A camera gimbal is balanced by hand, and its slides are locked by small cam levers. This part lies between each cam and the flat aluminium pad that it presses on.

- The cam is anodised aluminium, 10 mm in diameter and 15 mm wide. A slot 6.4 mm wide in its middle lets the draw screw through.
- The M3 draw screw stands square to the pad and pulls with up to 500 N. It moves up to 0.6 mm sideways as the lever turns.
- When the lever is closed, the cam's axis lies 0.1 mm to one side of the screw. A flat heel on the lever, 4 mm below the cam's axis, must then find a rest on the other side, from 3 mm off that axis outward.
- The narrowest pad is 15 mm along the cam.
- The levers are worked many times a day, outdoors and without grease.
- 18,000 a year.

The cam has to slide under 500 N without grease, and aluminium on aluminium would wear. Acetal slides well, and 18,000 a year justifies a mould.

The saddle is a block of 9 × 15 × 2 mm with a trough of 5 mm radius. The trough leaves a 1 mm floor and is 6 mm wide at its mouth. The cam touches it beside its own slot, over 6 × 8.6 mm, so the pressure is 500 / 52 = 9.7 MPa, which acetal carries easily.

The top face lies 4 mm below the cam's axis, level with the lever's heel. The strip beside the trough is therefore the closed lever's stop. The trough is set 0.1 mm off the screw hole, as the closed cam is. The hole is 4.2 mm, which gives the M3 screw 0.6 mm on each side for its swing.

The part in CadQuery (millimetres):

```python
"""Cam saddle."""

import cadquery as cq

LEVER_W = 15
CAM_R = 5
CAM_PAST = 0.1
SADDLE_LEN, SADDLE_H, SADDLE_FLOOR, SADDLE_HOLE = 9, 2, 1, 4.2  # the cam turns in an acetal saddle
CAM_Z = SADDLE_FLOOR + CAM_R


def make_cam_saddle():
    cam = cq.Workplane("XZ").center(-CAM_PAST, CAM_Z).circle(CAM_R).extrude(LEVER_W, both=True)
    return (
        cq.Workplane("XY")
        .center(-CAM_PAST, 0)
        .rect(SADDLE_LEN, LEVER_W)
        .extrude(SADDLE_H)
        .edges("|Z")
        .fillet(1)
        .cut(cam)
        .faces("<Z")
        .workplane(origin=(0, 0, 0))
        .hole(SADDLE_HOLE)
    )


result = make_cam_saddle()
```
